The battery of a small quadcopter hangs below the body on this plate. Datum: the centre of the hangers; x points forward.

- Hangers: four nylon spacers with M3 studs, on a 58 mm square. A 6 mm foot screws on below each, and the aircraft lands on these.
- Battery: soft lithium polymer pack, 135 × 45 × 16 mm, 198 g, centred 12 mm forward.
- It is held by rubber bands 3 mm wide, two near each end of the plate, and changed after every flight. The bands must not creep along or slip off.
- The pack's skin must not be cut, and a worn skin must not cause a short circuit.
- One per aircraft, 25 a year; light.

A worn pack must not short, so the plate is an insulator: 1.5 mm phenolic laminate, routed from sheet, which needs no tooling for 25 a year.

It is 100 × 48 mm, just wider than the pack, which overhangs both ends. Ears reach out to the four hanger holes. The feet sit directly under the hangers, so a landing's shock goes up the spacers, and the plate has only the battery to carry.

The bands wrap round the 48 mm width. Each pair lies in an 8.5 mm gap between an ear and a horn at the plate's end; both stand out at least 5 mm at the sides and stop the bands from creeping. Six windows lighten the plate to about 9 g. All outside corners are rounded by 2 mm, and the windows' corners by 3 and 4 mm, which suits a small cutter.

To spare the pack's skin, the edges of both faces, the windows' too, are rounded by 0.5 mm. The bands press the soft pack on the upper ones, over which it also rubs at every change, and are themselves stretched over the lower ones at the sides; square edges could cut both. Only the hanger holes stay square: they lie clear of pack and bands, under the spacers and feet.

CAD program (CadQuery, mm):

```python
"""Battery tray."""

import cadquery as cq

CORNERS = [(-1, -1), (1, -1), (-1, 1), (1, 1)]
M3_CLEAR = 3.4
THIN_T = 1.5
INSIDE_R = 2  # the router's inside corners
EDGE_R = 0.5  # spares the battery's skin and the rubber bands
HANGER = 29
TRAY_L, TRAY_W = 100, 48


def square(half):
    return [(sx * half, sy * half) for sx, sy in CORNERS]


def windows(dx, dy, nx, ny, length, width, radius):
    return (
        cq.Workplane("XY")
        .rarray(dx, dy, nx, ny)
        .rect(length, width)
        .extrude(THIN_T)
        .edges("|Z")
        .fillet(radius)
    )


plan = (
    cq.Sketch()
    .rect(TRAY_L, TRAY_W)
    .rect(24, TRAY_W + 10)
    .push([(-HANGER, 0), (HANGER, 0)])
    .rect(9, 2 * HANGER + 9)
    .reset()
    .push([(-(TRAY_L - 8) / 2, 0), ((TRAY_L - 8) / 2, 0)])  # horns that keep the rubber bands on
    .rect(8, TRAY_W + 10)
    .reset()
    .clean()
)

tray = (
    cq.Workplane("XY")
    .placeSketch(plan)
    .extrude(THIN_T)
    .edges("|Z")
    .fillet(INSIDE_R)
    .cut(windows(27, 28, 2, 2, 23, 9, INSIDE_R + 1))
    .cut(windows(54, 1, 2, 1, 22, 12, INSIDE_R + 2))
)
tray = tray.faces("|Z").edges().fillet(EDGE_R)
tray = (  # cut after the rounding, so that spacers and feet bear on square edges
    tray.faces(">Z")
    .workplane(origin=(0, 0, 0))
    .pushPoints(square(HANGER))
    .hole(M3_CLEAR)
)

result = tray
```
